In a 38 V battery, copper strips join the cells' ends inside the rim of a plastic holder. They lie bare, 1.6 mm below the rim's edge, and need an insulating cover. Positions are in mm from the rim's centre, with v toward the battery's lid.

- Rim: 332.5 x 28.9 outside, 2 wide.
- A circuit board's edge stands 1.0 in front of the rim.
- Thin sense wires leave at u 0, ±55.2 and ±110.4, v 8.
- Power leads, 5.8 thick, leave at u ±138, v 8.
- The wires are already soldered on when the cover is fitted.
- Up to 43 V; flame class V-0.
- Two per battery, 8,000 a year.

Only 1.0 mm is free in front of the rim, so a film suits better than a moulded lid: 0.5 mm polycarbonate of class V-0, with adhesive, leaves another 0.5 mm to the board.

The film is 331.6 x 27.8 mm. It stays just inside the rim's outline and still laps the 2 mm rim by about 1.4 mm, which is the glued seat.

Since the wires are in place first, closed holes would mean threading every one. Instead seven notches open toward the lid, and the film slips over the wires from the other side. Five are 4 mm wide for the sense wires, and two are 6.5 mm wide for the 5.8 mm leads.

A flat outline like this is cut on a steel-rule die. All corners have a radius of 1.5 mm, so the film does not start to tear at the notches.

The model, in FreeCAD:

```python
"""Inner cover."""

import FreeCAD as App
import Part
from FreeCAD import Vector

T = 1
PACK_H = 30
CELL_PITCH = 27.6
HOLDER_L = 332.6
HOLDER_H = PACK_H - T
WIRE_H = 8
FILM = 0.5
LEAD = 5.8


def rim_cover(notches=()):
    """Film on a holder's rim, which boxes the strips in; notches are (row, width)."""
    x, y = HOLDER_L / 2 - 0.5, HOLDER_H / 2 - FILM - 0.1
    film = Part.makeBox(2 * x, 2 * y, FILM, Vector(-x, -y, 0))
    for row, w in notches:
        notch = Part.makeBox(
            w,
            y - WIRE_H + w / 2,
            FILM,
            Vector(row * CELL_PITCH - w / 2, WIRE_H - w / 2, 0),
        )
        film = film.cut(notch)
    film = film.removeSplitter()
    upright = [e for e in film.Edges if e.BoundBox.ZLength > FILM / 2]
    return film.makeFillet(1.5, upright)


result = rim_cover([(row, 4) for row in range(-4, 5, 2)] + [(row, LEAD + 0.7) for row in (-5, 5)])
Part.show(result)
```
